Body for the robot half of a tool changer, 1,500 a year, under 160 g. Datum: tool face z=0, flange axis; angles from +x.

Wrist at z=21: four M6x16 cap screws from below, 50 mm circle, 45°; 31.5 mm recess; 6 mm pin at 0°. Catches on ±y: 15.5 high, back at 24, ±44°, corners R5; M4 countersunk screws at radius 32.75, 30° apart. Each pulls down 1,000 N. Hooks, 21.5 wide, rise 10 between y=18 and 24.

Bushes at x=20 (10x10) and -20 (8x6): 1,250 N sideways. Air seals 6.3x4.5, radius 25, at ±22.5° and ±157.5°; ports above M7 front, M4 rear, plus rear M5 at the side. Board 25.4x30.4, top at z=12.2, M2 screws at (3,±12.5); wiring above. Central cap M20x0.75, head 23x2. At z=13: lens 7x7.5 with M2.5 lock, 0°; gland M12x1.5, 180°; M3 thread for a cable holder, 218.5°. Four M2 threads for add-ons in the wrist face, radius 18.5, 45°.

The body must join many parts accurately and stay under 160 g, so it is aluminium 6061-T6, turned from bar, milled on both faces, drilled from the sides and hard anodised.

The M4 head sinks reach 36.85 mm from the axis, which sets the 75 mm diameter. A 3 mm spigot enters the wrist's recess. Catch seats 15.5 mm deep leave a 5.5 mm shoulder; 1,000 N acting 2.65 mm from its root gives about 11 MPa over 46 mm of width. Windows 22 mm wide and 12 mm deep let the hooks rise.

The M6 counterbores are 12 mm deep, so 9 mm stays under the heads and 7 mm of screw enters the wrist. They leave only 0.8 mm to the catch seats. At least 2 mm stands beside the bush seats, behind the chamfers at their mouths.

The board stops on a shoulder at 12.2 mm. Above it the room narrows to 24 x 20.4 mm, which leaves metal for the M2 threads. Cavity corners of 6 mm radius suit a stout cutter.

CAD program (CadQuery, mm):

```python
"""Housing."""

from math import cos, radians, sin, tan
import cadquery as cq

BODY_D, BODY_H = 75, 21
BODY_R = BODY_D / 2
RIM_CHAMFER = 0.4
LEAD_IN = 0.3
SUNK = 0.2  # screws, plugs, catches, bushes and contacts stay this far behind the two mating faces
DRILL_POINT = 140
TAP_DRILL = {2: 1.6, 2.5: 2.05, 3: 2.5, 4: 3.3, 5: 4.2, 7: 6, 12: 10.5}
BOLT_R, BOLT_D, BOLT_ANGLES = 25, 6.6, (45, 135, 225, 315)
BOLT_HEAD_D, BOLT_HEAD_DEPTH = 11, 12  # counterbores for ISO 4762 M6 x 16, which then go 7 mm into the wrist
SPIGOT_D, SPIGOT_H, SPIGOT_CHAMFER = 31.5, 3, 0.5
TOP = BODY_H + SPIGOT_H
DOWEL_D = 6
DOWEL_DEPTH = 5
ADDON_R, ADDON_M = 18.5, 2
ADDON_THREAD, ADDON_DEPTH = 4, 5.5
CAP_D, CAP_PLAY = 23, 0.1
CAP_M = 20
CAP_HEAD = 2
CATCH_H, CATCH_HALF_ANGLE = 15.5, 44
CATCH_BACK = 24
CATCH_CORNER = 5
CATCH_SCREW_R, CATCH_SCREW_ANGLES = 32.75, (60, 90, 120)
CATCH_M = 4
CATCH_HEAD_H = 2.3
CATCH_CLEAR_D, CATCH_CONE_D, CATCH_SINK_D = 4.5, 8, 8.2  # takes the largest head of a DIN 7991 M4 screw
CATCH_SINK = SUNK + CATCH_HEAD_H - (CATCH_CONE_D - CATCH_M) / 2
WINDOW_W, WINDOW_Y, WINDOW_CORNER, WINDOW_DEPTH = 22, 17.5, 3, 12  # where the hook rises
CATCH_TURNS = (0, 180)  # the two catches are one piece
BUSH_LARGE, BUSH_SMALL = (8, 10), (6, 6)  # bore and length
BUSH_X = 20
BUSH_WALL = 1
AIR_R, AIR_FRONT, AIR_REAR = 25, (22.5, 337.5), (157.5, 202.5)
AIR_D = TAP_DRILL[4]
FRONT_M, REAR_M = 7, 4
FRONT_THREAD = 8.8
FRONT_DEPTH = 10.5
REAR_THREAD = 5.3
SIDE_Z = 13  # height of lamp, lead and side ports
PORT_M, PORT_SPOT_D, SPOT_DEPTH = 5, 11.5, 0.7  # M5 side ports
PORT_THREAD = 6.5
PORT_DEPTH = 12.5
HOLDER_ANGLE, HOLDER_M, HOLDER_SPOT_D = 218.5, 3, 6.5  # thread for a cable holder
HOLDER_THREAD = 4.8
HOLDER_DEPTH = 5.7
SEAL_SEAT_D, SEAL_SEAT = 6, 4.9  # a rubber seal is pushed into each channel's mouth, and is pulled out to be renewed
LENS_D = 7
LENS_PLAY = 0.25
LENS_MOUTH = 0.4
LENS_SUNK = 0.2
LOCK_R, LOCK_M = 34.5, 2.5
LENS_L = 7.5
LENS_SEAT = LENS_SUNK + LENS_L
LAMP_WAY_D = 3.3
MARK_SIDE, MARK_Z, MARK_DEPTH = 3.2, 3.4, 0.25  # the triangle by which a tool is lined up
GLAND_WELL_D = 12.2
GLAND_WELL = 2
GLAND_M = 12
GLAND_THREAD = 8.5
GLAND_L = 7.5
WASHER_T = 1
GLAND_ROOM = 3  # the ring's length when it has just filled its room round the whole jacket, 201 mm3
GLAND_DEPTH = GLAND_WELL + GLAND_L + GLAND_ROOM + 2 * WASHER_T
CABLE_WAY_D = 9  # passes the finished lead's plug end first, with its cores folded along it
CAVITY_W, CAVITY_L, CAVITY_CORNER = 26, 31, 6
ROOM_W, ROOM_L, ROOM_CORNER, ROOM_TOP = 24, 20.4, 4.5, 17  # above the board
BOARD_Z = 10.6
BOARD_T = 1.6
BOARD_TOP = BOARD_Z + BOARD_T
BOARD_SCREWS = [(3, 12.5), (3, -12.5)]  # off centre, so that the board fits one way only
BOARD_M = 2
BOARD_THREAD = 5.6
BOARD_DEPTH = 6.6


def polar(r, angle):
    return r * cos(radians(angle)), r * sin(radians(angle))


def on_face(r, angle):
    """A place on the robot side, looking up."""
    return cq.Location((*polar(r, angle), BODY_H))


def under(x, y, z=0):
    """A place on the tool side, looking down."""
    return cq.Location((x, y, z), (1, 0, 0), 180)


def on_rim(angle, z=SIDE_Z):
    """A place on the side wall, looking outward, with its y upward."""
    return cq.Location(cq.Plane(origin=(*polar(BODY_R, angle), z), xDir=(*polar(1, angle + 90), 0), normal=(*polar(1, angle), 0)))


def below(place, depth):
    """The place at a depth beneath another."""
    return place * cq.Location((0, 0, -depth))


def placed(tool, *places):
    """Copies of a tool at the given places."""
    return cq.Workplane().newObject([tool.val().moved(place) for place in places])


def turned(*points):
    """A half section (radius, z) revolved about z."""
    return cq.Workplane("XZ").polyline(points).close().revolve(360, (0, 0, 0), (0, 1, 0))


def rounded(width, length, corner):
    """The plan of a rectangle with rounded corners."""
    return cq.Sketch().rect(width, length).vertices().fillet(corner).reset()


def bore(*steps, lead=0, pointed=False):
    """The room of a stepped hole from z = 0 down; steps are (diameter, depth) and lead is the mouth's chamfer."""
    points, top = [(0, 0)], lead
    if lead:
        points.append((steps[0][0] / 2 + lead, 0))
    for d, depth in steps:
        points += [(d / 2, -top), (d / 2, -depth)]
        top = depth
    points.append((0, -top - pointed * steps[-1][0] / 2 / tan(radians(DRILL_POINT / 2))))
    return turned(*points)


def tapped(m, thread, depth, lead=0):
    """The room of a blind tapped hole."""
    return bore((m, thread), (TAP_DRILL[m], depth), lead=lead, pointed=True)


def catch_outline():
    """The plan of the catch's seat on +y, running on past the rim."""
    side, end = 90 - CATCH_HALF_ANGLE, BODY_D
    heel = CATCH_BACK / tan(radians(side))
    far_x, far_y = heel + polar(end, side)[0], CATCH_BACK + polar(end, side)[1]
    return (
        cq.Sketch()
        .polygon([(-heel, CATCH_BACK), (heel, CATCH_BACK), (far_x, far_y), (-far_x, far_y), (-heel, CATCH_BACK)])
        .vertices("<Y")
        .fillet(CATCH_CORNER)
        .reset()
    )


def mark_groove():
    """The room of the triangle's 90 degree groove, which points at the tool, running on above z = 0."""
    angles = (30, 150, 270)
    corners = [polar(MARK_SIDE / 2 / cos(radians(30)), a) for a in angles]  # the middle line
    rise = MARK_DEPTH
    half_w = MARK_DEPTH + rise
    groove = cq.Workplane()
    for a, b in zip(corners, corners[1:] + corners[:1]):
        way = cq.Vector(*b, 0) - cq.Vector(*a, 0)
        plane = cq.Plane(origin=(*a, 0), xDir=(-way.y, way.x, 0), normal=way)
        groove = groove.union(
            cq.Workplane(plane).polyline([(-half_w, rise), (0, -MARK_DEPTH), (half_w, rise)]).close().extrude(MARK_SIDE)
        )
    cone = turned((0, rise), (half_w, rise), (0, -MARK_DEPTH))
    inward = [cq.Location((x, y, 0), (0, 0, 1), angle + 180) for (x, y), angle in zip(corners, angles)]
    return groove.union(placed(cone, *inward))


CATCH_SCREWS = [on_face(CATCH_SCREW_R, a + turn) for turn in CATCH_TURNS for a in CATCH_SCREW_ANGLES]
AIR_CHANNELS = [polar(AIR_R, a) for a in AIR_FRONT + AIR_REAR]

spigot_r, cap_r = SPIGOT_D / 2, CAP_D / 2 + CAP_PLAY

# Disc with spigot and cap seat
housing = turned(
    (CAP_M / 2, 0), (BODY_R - RIM_CHAMFER, 0), (BODY_R, RIM_CHAMFER), (BODY_R, BODY_H - RIM_CHAMFER),
    (BODY_R - RIM_CHAMFER, BODY_H), (spigot_r, BODY_H), (spigot_r, TOP - SPIGOT_CHAMFER),
    (spigot_r - SPIGOT_CHAMFER, TOP), (cap_r, TOP), (cap_r, TOP - CAP_HEAD), (CAP_M / 2, TOP - CAP_HEAD))

# Cavity for carrier and board, and the room above the board
housing = (
    housing
    .cut(cq.Workplane().placeSketch(rounded(ROOM_W, ROOM_L, ROOM_CORNER)).extrude(ROOM_TOP))
    .cut(cq.Workplane().placeSketch(rounded(CAVITY_W, CAVITY_L, CAVITY_CORNER)).extrude(BOARD_TOP))
    .faces("<Z").wires(cq.selectors.LengthNthSelector(0)).edges().chamfer(LEAD_IN)
    .cut(placed(tapped(BOARD_M, BOARD_THREAD, BOARD_DEPTH), *[under(x, y, BOARD_TOP) for x, y in BOARD_SCREWS]))
)

# Seats of the catches, and windows for the hooks
turns = [cq.Location((0, 0, 0), (0, 0, 1), turn) for turn in CATCH_TURNS]
seat = cq.Workplane().placeSketch(catch_outline()).extrude(CATCH_H)
window = (
    cq.Workplane("XY", origin=(0, (WINDOW_Y + BODY_R) / 2, 0))
    .placeSketch(rounded(WINDOW_W, BODY_R - WINDOW_Y, WINDOW_CORNER))
    .extrude(WINDOW_DEPTH)
)
housing = (
    housing
    .cut(placed(seat, *turns))
    .cut(placed(window, *turns))
    .cut(placed(bore((CATCH_SINK_D, CATCH_SINK)), *CATCH_SCREWS))
    .cut(placed(bore((CATCH_CLEAR_D, BODY_H - CATCH_H), lead=(CATCH_CONE_D - CATCH_CLEAR_D) / 2),
                *[below(place, CATCH_SINK) for place in CATCH_SCREWS]))
)

# Robot pattern
housing = (
    housing
    .cut(placed(bore((BOLT_D, BODY_H), lead=LEAD_IN), *[on_face(BOLT_R, a) for a in BOLT_ANGLES]))
    .cut(placed(bore((BOLT_HEAD_D, BOLT_HEAD_DEPTH), lead=LEAD_IN), *[under(*polar(BOLT_R, a)) for a in BOLT_ANGLES]))
    .cut(placed(bore((DOWEL_D, DOWEL_DEPTH), lead=LEAD_IN), on_face(BOLT_R, 0)))
    .cut(placed(tapped(ADDON_M, ADDON_THREAD, ADDON_DEPTH), *[on_face(ADDON_R, a) for a in BOLT_ANGLES]))
)

# Seats of the guide bushes
for x, (d, length) in ((BUSH_X, BUSH_LARGE), (-BUSH_X, BUSH_SMALL)):
    housing = housing.cut(placed(bore((d + 2 * BUSH_WALL, SUNK + length), lead=LEAD_IN), under(x, 0)))

# Air channels with their seal seats, top ports and side ports
housing = (
    housing
    .cut(placed(bore((SEAL_SEAT_D, SEAL_SEAT), (AIR_D, BODY_H), lead=LEAD_IN), *[under(x, y) for x, y in AIR_CHANNELS]))
    .cut(placed(bore((FRONT_M, FRONT_THREAD), (TAP_DRILL[FRONT_M], FRONT_DEPTH)), *[on_face(AIR_R, a) for a in AIR_FRONT]))
    .cut(placed(bore((REAR_M, REAR_THREAD)), *[on_face(AIR_R, a) for a in AIR_REAR]))
    .cut(placed(bore((PORT_SPOT_D, SPOT_DEPTH)), *[on_rim(a) for a in AIR_REAR]))
    .cut(placed(tapped(PORT_M, PORT_THREAD, PORT_DEPTH - SPOT_DEPTH, LEAD_IN),
                *[below(on_rim(a), SPOT_DEPTH) for a in AIR_REAR]))
)

# Gland, the way of the lead and the thread for its holder
gland = bore((GLAND_WELL_D, GLAND_WELL), (GLAND_M, GLAND_WELL + GLAND_THREAD), (TAP_DRILL[GLAND_M], GLAND_DEPTH),
             (CABLE_WAY_D, BODY_R - ROOM_W / 2 + 1))
holder = bore((HOLDER_SPOT_D, SPOT_DEPTH), (HOLDER_M, SPOT_DEPTH + HOLDER_THREAD),
              (TAP_DRILL[HOLDER_M], SPOT_DEPTH + HOLDER_DEPTH), pointed=True)
housing = housing.cut(placed(gland, on_rim(180))).cut(placed(holder, on_rim(HOLDER_ANGLE)))

# Lens seat with its locking thread, the way of the light pipe, and the triangle
lens = bore((LENS_D + LENS_PLAY, LENS_SEAT), (LAMP_WAY_D, BODY_R - ROOM_W / 2 + 1), lead=LENS_MOUTH)
housing = (
    housing
    .cut(placed(lens, on_rim(0)))
    .cut(placed(bore((LOCK_M, BODY_H - SIDE_Z)), on_face(LOCK_R, 0)))
    .cut(placed(mark_groove(), on_rim(0, MARK_Z)))
)

result = housing
```
